Design the rod that links the shoulder crank to the forearm's tail. The two pins are parallel, 945 mm apart, and stand on faces in one plane.

Each pin is 360 mm from its link's pivot, the shoulder or the elbow, and the angle between lower arm and forearm runs from 28° to 150°. The rod must clear two neighbours on the way. At 28° it lies along the forearm's underside, which 110 mm from the pin stands 27 mm below the line from pin to elbow. At 150° the line between the pins passes 180 mm from the shoulder's axis, beside the crank's hub, which is 165 mm in radius and reaches 17 mm past the plane of the faces on the rod's side.

Measured from that plane, each pin carries a lip seal, 68 mm outside, from 2 to 9 mm. Two tapered roller bearings come next, 40 × 68 × 19 mm, at 9 to 28 and 36 to 55 mm. A nut of 58 mm diameter follows, with the pin ending at 68 mm. A press-in cap, 85 × 8 mm, must close the outer end.

The rod sees 47 kN in both directions at the drive's peak and about 20 kN at rated torque, reversing with every cycle. We build 300 a year.

Each end becomes an eye 110 mm across and 69 mm wide, which covers seal, bearings, nut and cap. An 8 mm lip in the middle of its bore, 61 mm across, stands between the two bearing cups. All seats are bored after casting.

A straight shank 60 mm deep would strike the crank's hub at 150°: its edge would run 150 mm from the shoulder's axis, inside the hub's 165. At 28° it would touch the forearm too, whose underside comes within 28 mm of the line between the pins. So the shank bows to one side, away from the lower arm. Beside that spot on the forearm its edge stands only 6 mm off the line, and at 150° it passes 210 mm from the shoulder's axis, 45 mm clear of the hub. The bow reaches 72 mm at mid-length, more than the hub alone asks, and that is what sizes the shank. At 47 kN the bow adds 3.4 kN m. The section is 40 mm wide and 60 mm deep in the plane of the bow, with 12 mm corners. Bending gives 163 MPa and the direct load 21 MPa, together about 184.

Ductile iron yields at 320 MPa, so it holds; cast aluminium at 165 would not. Sand casting gives eyes and curved shank in one piece. The mould parts along the shank, with 1.5° of draft both ways. Rims at the faced eyes are broken by 0.5 mm for the fitters' hands.

The part in CadQuery (millimetres):

```python
"""Drive rod. The pins lie along x, at z = 0 and 945. The plane of their faces is x = 98, and the brief's distances run from it toward -x; the shank bows toward +y."""

import math
import cadquery as cq

LOWER_ARM = 945
DRAFT = 1.5
STOCK = 3  # on faces that are machined
LEAD_IN = 0.8  # chamfer at the mouth of a seat
EDGE_BREAK = 0.5  # chamfer where a machined face meets the cast skin within reach of a hand
PRESS = 0.05  # a bearing's seat is so much under its outer ring
EYE_R, EYE_W, EYE_GAP = 55, 69, 2
ROD_BEARING = (40, 68, 19)
ROD_SEAL_ROOM = 7
CAGE_ROOM = 8
EYE_CAP = (85, 8)
EYE_SHOULDER = ROD_SEAL_ROOM + ROD_BEARING[2]
EYE_BACK_SEAT = [(ROD_BEARING[1] - PRESS, EYE_SHOULDER), (61, EYE_SHOULDER + CAGE_ROOM + 1)]
EYE_FRONT_SEAT = [EYE_CAP, (ROD_BEARING[1] - PRESS, EYE_W - EYE_SHOULDER - CAGE_ROOM)]
TAIL_FACE = 98
DRIVE_ROD_ROWS = [(0, 44, 86, -34, 34, 12), (110, 45, 85, -6, 56, 12), (280, 45, 85, 28, 88, 12), (472, 45, 85, 42, 102, 12), (665, 45, 85, 28, 88, 12), (835, 45, 85, -6, 56, 12), (945, 44, 86, -34, 34, 12)]
DRIVE_ROD_PARTING = 65
LEAN = math.tan(math.radians(DRAFT))
BACK = TAIL_FACE - EYE_GAP
FRONT = BACK - EYE_W


def eased(rows, count):
    """Rows at even steps, on curves that pass through the given ones and never overshoot them."""
    steps = [b[0] - a[0] for a, b in zip(rows, rows[1:])]
    rates = [[(v - u) / h for u, v in zip(a, b)] for a, b, h in zip(rows, rows[1:], steps)]
    slopes = [rates[0], *([2 * p * q / (p + q) if p * q > 0 else 0 for p, q in zip(a, b)] for a, b in zip(rates, rates[1:])), rates[-1]]
    out = []
    for i in range(count):
        s = rows[0][0] + i * sum(steps) / (count - 1)
        k = max(j for j in range(len(steps)) if rows[j][0] <= s + 1e-9)
        t, h = (s - rows[k][0]) / steps[k], steps[k]
        out.append([(1 + 2 * t) * (1 - t) ** 2 * a + t * (1 - t) ** 2 * h * p + t * t * (3 - 2 * t) * b + t * t * (t - 1) * h * q for a, b, p, q in zip(rows[k], rows[k + 1], slopes[k], slopes[k + 1])])
    return out


def bend(before, corner, after, r):
    """Start, middle and end of the arc that rounds a drafted corner."""
    at = cq.Vector(*corner)
    back = (cq.Vector(*before) - at).normalized()
    on = (cq.Vector(*after) - at).normalized()
    half = math.radians(90 + DRAFT) / 2
    reach = r / math.tan(half)
    return at + back * reach, at + (back + on).normalized() * (r / math.sin(half) - r), at + on * reach


def section(s, x0, x1, v0, v1, r):
    """The shank's outline at height s, drafted along x from the parting."""
    ridge = DRIVE_ROD_PARTING
    a, b = (ridge - x0) * LEAN, (x1 - ridge) * LEAN
    p = [(x0, v0 + a), (ridge, v0), (x1, v0 + b), (x1, v1 - b), (ridge, v1), (x0, v1 - a)]
    first = bend(p[5], p[0], p[1], r)
    second = bend(p[1], p[2], p[3], r)
    third = bend(p[2], p[3], p[4], r)
    fourth = bend(p[4], p[5], p[0], r)
    return (
        cq.Workplane("XY", origin=(0, 0, s))
        .moveTo(first[0].x, first[0].y)
        .threePointArc(first[1], first[2])
        .lineTo(*p[1])
        .lineTo(second[0].x, second[0].y)
        .threePointArc(second[1], second[2])
        .lineTo(third[0].x, third[0].y)
        .threePointArc(third[1], third[2])
        .lineTo(*p[4])
        .lineTo(fourth[0].x, fourth[0].y)
        .threePointArc(fourth[1], fourth[2])
        .close()
        .val()
    )


def pivot(z):
    """A workplane through a pin's axis, with the radius along its x and the pin along its y."""
    return cq.Workplane(cq.Plane(origin=(0, 0, z), xDir=(0, 1, 0), normal=(0, 0, -1)))


def drum(z, edge=3):
    """A cast boss, drafted both ways from its parting."""
    lo, hi = FRONT - STOCK, BACK + STOCK
    ridge = (EYE_R, DRIVE_ROD_PARTING)
    low = (EYE_R - (DRIVE_ROD_PARTING - lo) * LEAN, lo)
    high = (EYE_R - (hi - DRIVE_ROD_PARTING) * LEAN, hi)
    first = bend((0, lo), low, ridge, edge)
    second = bend(ridge, high, (0, hi), edge)
    return (
        pivot(z)
        .moveTo(0, lo)
        .lineTo(first[0].x, first[0].y)
        .threePointArc(first[1], first[2])
        .lineTo(*ridge)
        .lineTo(second[0].x, second[0].y)
        .threePointArc(second[1], second[2])
        .lineTo(0, hi)
        .close()
        .revolve(360, (0, 0, 0), (0, 1, 0))
    )


def eye_room(z):
    """What is machined out of a bearing eye: the stock on its faces, their rims and the stepped bore."""
    front_r = EYE_R - (DRIVE_ROD_PARTING - FRONT) * LEAN
    back_r = EYE_R - (BACK - DRIVE_ROD_PARTING) * LEAN
    cap_r = EYE_CAP[0] / 2
    seat_r = EYE_BACK_SEAT[0][0] / 2
    waist_r = EYE_BACK_SEAT[1][0] / 2
    profile = [
        (0, FRONT - STOCK - 1),
        (front_r + 1, FRONT - STOCK - 1),
        (front_r + 1, FRONT + EDGE_BREAK + 1),
        (front_r - EDGE_BREAK, FRONT),
        (cap_r + LEAD_IN, FRONT),
        (cap_r, FRONT + LEAD_IN),
        (cap_r, FRONT + EYE_CAP[1]),
        (seat_r, FRONT + EYE_CAP[1]),
        (seat_r, FRONT + EYE_FRONT_SEAT[1][1]),
        (waist_r, FRONT + EYE_FRONT_SEAT[1][1]),
        (waist_r, BACK - EYE_SHOULDER),
        (seat_r, BACK - EYE_SHOULDER),
        (seat_r, BACK - LEAD_IN),
        (seat_r + LEAD_IN, BACK),
        (back_r - EDGE_BREAK, BACK),
        (back_r + 1, BACK - EDGE_BREAK - 1),
        (back_r + 1, BACK + STOCK + 1),
        (0, BACK + STOCK + 1),
    ]
    return pivot(z).polyline(profile).close().revolve(360, (0, 0, 0), (0, 1, 0))


shank = cq.Solid.makeLoft([section(*row) for row in eased(DRIVE_ROD_ROWS, 20)]).clean()
eyes = drum(0).add(drum(LOWER_ARM))

# a casting's radius along the seams between the shank and the eyes
seams = cq.selectors.BoxSelector((40, -45, 30), (90, 50, 60)) + cq.selectors.BoxSelector(
    (40, -45, LOWER_ARM - 60), (90, 50, LOWER_ARM - 30)
)
body = cq.Workplane(obj=shank).union(eyes).edges(seams).fillet(6)

result = body.cut(eye_room(0)).cut(eye_room(LOWER_ARM))
```
